Inside an oven's cabinet, this line carries gas from the chamber's outlet to a shut-off valve at the front, over a customer's pump.

Datum: the line's upper end; x to the right seen from behind, y forward, z up, in mm.

- Upper end at (0, 0, 0), entering its fitting from below.
- Lower end at (155, 839.7, -163), entering the valve's fitting upward.
- Both are twin-ferrule fittings for 12.7 tube and grip the last 22.
- The pump's hose hangs down on the axis x 155, y 705. Keep 55 clear of it. The pump lies on its left side.
- Stay above z -280, where the pump begins.
- Bore at least 9. Vacuum inside, solvent vapour at times.
- It can be taken out for cleaning.
- 150 a year.

The fittings ask for 12.7 mm tube, and one bent piece avoids joints that could leak. I choose 304 with a 1.2 mm wall, which leaves a 10.3 mm bore and resists solvent vapour. At 150 a year a tube bender does it without special tooling, with every bend at one radius of 38 mm.

From the upper end the line drops 241 mm, then crosses forward on one level, 33 mm above the pump's limit after half its diameter. A straight run to the valve would pass close to the hose. I aim it 120 mm past the valve, to the right, and then bring it back. Its axis clears the hose's by 72 mm, so its surface stays 65 mm away.

That makes three bends: 90, 108 and 90 degrees. Between the last two, 30 mm stays straight for the bender's clamp. The final rise keeps 40 mm straight, enough for the ferrules' 22 mm. The narrow bore does limit pumping speed at low pressure.

The part in OpenSCAD (millimetres):

```openscad
// Vacuum line. From the union tee down, forward past the pump tee, across and up into the vacuum valve.

$fn = 96;

GA18 = 1.21;
CAB_D = 1003;
KF_WEB = 3.9;
LINE_D = 12.7;
LINE_WALL = 1.2;
LINE_BEND = 38;
PORT_Y = 200;
TEE_ARM = 66.5;
TEE_Y = PORT_Y - KF_WEB - TEE_ARM;
UNION_Z = 640;
UNION_SEAT = 14;
RUN_Z = 385;
FITTING_SEAT = 12;
RUN_ASIDE = 120;  // the vacuum line passes the pump's flange on the side away from the pump
VALVE_XS = [155, 308];  // vacuum, vent
VALVE_Z = 499;
BONNET_HEX = 6;
BONNET_SEAL = 1.5;
VALVE_TOP = -GA18 - BONNET_HEX - BONNET_SEAL;
VALVE_DROP = 24;
VALVE_SIDE = 25;
VALVE_SIDE_Y = CAB_D + VALVE_TOP - VALVE_SIDE;
VACUUM_LINE = [
    [0, TEE_Y, UNION_Z - UNION_SEAT],
    [0, TEE_Y, RUN_Z],
    [VALVE_XS[0] + RUN_ASIDE, VALVE_SIDE_Y, RUN_Z],
    [VALVE_XS[0], VALVE_SIDE_Y, RUN_Z],
    [VALVE_XS[0], VALVE_SIDE_Y, VALVE_Z - VALVE_DROP - FITTING_SEAT],
];

function unit(v) = v / norm(v);

// Vector v turned by angle a about the unit axis n.
function turned(v, n, a) = v * cos(a) + cross(n, v) * sin(a) + n * (n * v) * (1 - cos(a));

// Sections along the line after its first point, each [centre, direction, side].
function sections(points, radius, side, i = 1) =
    let (a = unit(points[i] - points[i - 1]))
    i == len(points) - 1 ? [[points[i], a, side]] :
    let (
        b = unit(points[i + 1] - points[i]),
        n = unit(cross(a, b)),
        turn = acos(a * b),
        start = points[i] - a * radius * tan(turn / 2),
        centre = start + radius * cross(n, a),
        steps = ceil($fn * turn / 360)
    )
    concat(
        [for (s = [0 : steps])
            let (w = turn * s / steps)
            [centre + turned(start - centre, n, w), turned(a, n, w), turned(side, n, w)]],
        sections(points, radius, turned(side, n, turn), i + 1)
    );

// Tube through the corner points, bent at one radius.
module bent(points, radius, d, wall) {
    along = unit(points[1] - points[0]);
    side = unit(cross(along, points[2] - points[1]));
    line = concat([[points[0], along, side]], sections(points, radius, side));
    last = len(line) - 1;

    // ring 0 is the outside, ring 1 the bore
    function at(k, ring, j) = (2 * k + ring) * $fn + j % $fn;

    polyhedron(
        points = [
            for (s = line, r = [d / 2, d / 2 - wall], j = [0 : $fn - 1])
                let (a = 360 * j / $fn)
                s[0] + r * (cos(a) * s[2] + sin(a) * cross(s[1], s[2]))
        ],
        faces = concat(
            [for (k = [0 : last - 1], j = [0 : $fn - 1])
                [at(k, 0, j), at(k + 1, 0, j), at(k + 1, 0, j + 1), at(k, 0, j + 1)]],
            [for (k = [0 : last - 1], j = [0 : $fn - 1])
                [at(k, 1, j), at(k, 1, j + 1), at(k + 1, 1, j + 1), at(k + 1, 1, j)]],
            [for (j = [0 : $fn - 1])
                [at(0, 0, j), at(0, 0, j + 1), at(0, 1, j + 1), at(0, 1, j)]],
            [for (j = [0 : $fn - 1])
                [at(last, 0, j), at(last, 1, j), at(last, 1, j + 1), at(last, 0, j + 1)]]
        ),
        convexity = 10
    );
}

corners = VACUUM_LINE;

bent([for (corner = corners) corner - corners[0]], LINE_BEND, LINE_D, LINE_WALL);
```
